Ten brackets on top of the crane's girder hold two cable tracks out to one side, so that the cables hang clear of the hoist.

Measure from the girder's centreline. The top plate is 420 wide and has M10 threads at +130 and −130 for each bracket. The tracks hang at −910 and −1,320, each from a clip with an M8 thread in its top, right under the bracket. Count on 300 N at the inner track where the cable carriers park, and 100 N at the outer. The carriers also tug along the girder with about 30 N.

The roof leaves 200 mm above the top plate. The hall is dry, but nobody will repaint up there. Screws must be reachable from above. That makes 3,000 a year.

It is a cantilever from the plate's edge: 300 × 700 + 100 × 1,110 = 321,000 N mm. Square tube 60 × 60 × 3 has a section modulus of about 11,700 mm³. Its overhang of 1,200 mm weighs about 61 N and adds 61 × 600 = 36,600 N mm, so it sees 31 N/mm² and hardly sags. A closed section also stands the tug along the girder without twisting. It rises only 60 mm above the plate.

At 3,000 a year, the piece should need no welding. The tube is sawn to 1,620 mm and drilled from two sides. The lower wall has Ø11 holes for the M10 screws and Ø9 for the M8. Above each is an Ø18 hole in the upper wall, through which head and key pass, so the screws clamp one wall and can't crush the tube. S235 is enough. The open ends let zinc run through when the arm is galvanised, which saves repainting.

CAD program (build123d, mm):

```python
"""Festoon arm. z runs along it toward the tracks, from its end at +210 from the girder's centreline; y points up."""

from build123d import *

TOP_W = 420
TUBE_WALL = 3
ARM, ARM_L = 60, 1620
ARM_SCREW_X = 130
TRACKS_X = (-910, -1320)  # the hoist's feed, and an empty one for a pendant
WAYS = {"+x": ((1, 0, 0), (0, 1, 0)), "-x": ((-1, 0, 0), (0, -1, 0)), "+y": ((0, 1, 0), (-1, 0, 0)),
        "-y": ((0, -1, 0), (1, 0, 0)), "+z": ((0, 0, 1), (1, 0, 0)), "-z": ((0, 0, -1), (1, 0, 0))}
CUT = Mode.SUBTRACT
SIDES = (1, -1)


def at(x=0, y=0, z=0, way="+z", turn=0):
    """A place whose own z points that way; if that is along x or y, its own y points along +z."""
    z_dir, x_dir = WAYS[way]
    return Location(Plane((x, y, z), x_dir, z_dir)) * Rot(0, 0, turn)


def square_tube(size, wall, radius, plane=Plane.XY):
    with BuildSketch(plane) as sketch:
        RectangleRounded(size, size, radius)
        RectangleRounded(size - 2 * wall, size - 2 * wall, radius - wall, mode=CUT)
    return sketch.sketch


def drill(d, depth, *places):
    """Holes from the places, against their z."""
    with Locations(*places):
        Cylinder(d / 2, depth, align=(Align.CENTER, Align.CENTER, Align.MAX), mode=CUT)


def arm_drillings():
    """Diameter and places; the screws' heads pass through the upper wall"""
    screws, hangers = [TOP_W / 2 - s * ARM_SCREW_X for s in SIDES], [TOP_W / 2 - x for x in TRACKS_X]
    return [(11, [at(0, -ARM / 2, z, "-y") for z in screws]), (9, [at(0, -ARM / 2, z, "-y") for z in hangers]),
            (18, [at(0, ARM / 2, z, "+y") for z in screws + hangers])]


with BuildPart() as part:
    extrude(square_tube(ARM, TUBE_WALL, 2 * TUBE_WALL), ARM_L)
    for d, places in arm_drillings():
        drill(d, TUBE_WALL, *places)

result = part.part
```
